Fix one run of a toothed belt to a flat steel upright, so that the belt can pull a plotter's bridge. The belt is GT2: 6 mm wide, 2 mm pitch, 0.63 mm thick between teeth that stand 0.66 mm high. Its smooth back lies on the upright and its teeth face you. The pull reaches 41 N in either direction and reverses constantly.

Take the belt's centre line and the middle of the joint as datum. The upright has two M3 threads, 7.5 mm above and below. Four other screw heads, 6 mm across and 2.2 mm high, sit 8 mm to either side and 7.5 mm above and below. The belt's return run passes 12 mm off the upright. On one side a cable guard begins 12 mm from the middle. The table is 16.5 mm below and a deck 14.5 mm above. Yearly need: 3,000.

Friction alone would let a reversing belt creep, so the clamp holds the teeth. Eleven grooves at 2 mm pitch share 41 N, under 4 N a tooth.

The grooves lie in a channel 0.5 mm deep. The belt is 0.63 mm thick between its teeth, so it is squeezed by a fifth when the lands above and below the channel meet the upright. The lands stop the screws from crushing it further.

The outline is a cross because of the four screw heads. A bar 22.6 mm long and 8 mm high passes between them with 0.5 mm to spare, and an ear 8 mm wide and 22 mm high takes the two M3 screws.

I mill it from aluminium, 3.5 mm thick. Outline, channel, grooves and holes come from one side in one clamping, so the grooves are true to the screw holes. The grooves are 1.5 mm wide with round ends, as a ball cutter leaves them.

CAD program (CadQuery, mm):

```python
"""Belt clamp. Presses one run of a GT2 belt on the upright; its grooved face is on top at z = 0."""

import math
import cadquery as cq

CORNER_R = 2
CLEAR_M3 = 3.4
BLOCK_ACROSS = 15
BELT_PITCH = 2
GROOVE_D, BELT_GRIP = 1.5, 0.5  # a clamp's channel is so deep: it squeezes the belt between its teeth by a fifth
Y_CLAMP_LENGTH, Y_CLAMP_BAR, Y_CLAMP_EAR, Y_CLAMP_HEIGHT, Y_CLAMP_THICK = 22.6, 8, 8, 22, 3.5
Y_CLAMP_GROOVES = range(-10, 11, BELT_PITCH)


def belt_groove():
    """A round-ended bar along y, centred on the floor of the belt's channel."""
    r, end = GROOVE_D / 2, Y_CLAMP_BAR / 2
    mid = r * math.sqrt(0.5)
    return (
        cq.Workplane("XY", origin=(0, 0, -BELT_GRIP))
        .moveTo(0, -end - r)
        .threePointArc((mid, -end - mid), (r, -end))
        .lineTo(r, end)
        .threePointArc((mid, end + mid), (0, end + r))
        .close()
        .revolve(360, (0, 0), (0, 1))
    )


clamp = (
    cq.Workplane("XY")
    .rect(Y_CLAMP_LENGTH, Y_CLAMP_BAR)
    .extrude(-Y_CLAMP_THICK)
    .union(cq.Workplane("XY").rect(Y_CLAMP_EAR, Y_CLAMP_HEIGHT).extrude(-Y_CLAMP_THICK))
)
inner_corners = cq.selectors.BoxSelector(
    (-Y_CLAMP_EAR / 2 - 1, -Y_CLAMP_BAR / 2 - 1, -Y_CLAMP_THICK - 1),
    (Y_CLAMP_EAR / 2 + 1, Y_CLAMP_BAR / 2 + 1, 1),
)
clamp = clamp.edges("|Z").edges(inner_corners).fillet(2.5)
clamp = clamp.faces("<Y or >Y").edges("|Z").fillet(CORNER_R)

clamp = clamp.cut(
    cq.Workplane("XY", origin=(0, 0, -BELT_GRIP)).box(
        Y_CLAMP_LENGTH, Y_CLAMP_BAR + 2, BELT_GRIP, centered=(True, True, False)
    )
)
groove = belt_groove()
for x in Y_CLAMP_GROOVES:
    clamp = clamp.cut(groove.translate((x, 0, 0)))

result = (
    clamp.faces(">Z")
    .workplane(origin=(0, 0, 0))
    .rarray(1, BLOCK_ACROSS, 1, 2)
    .hole(CLEAR_M3)
)
```
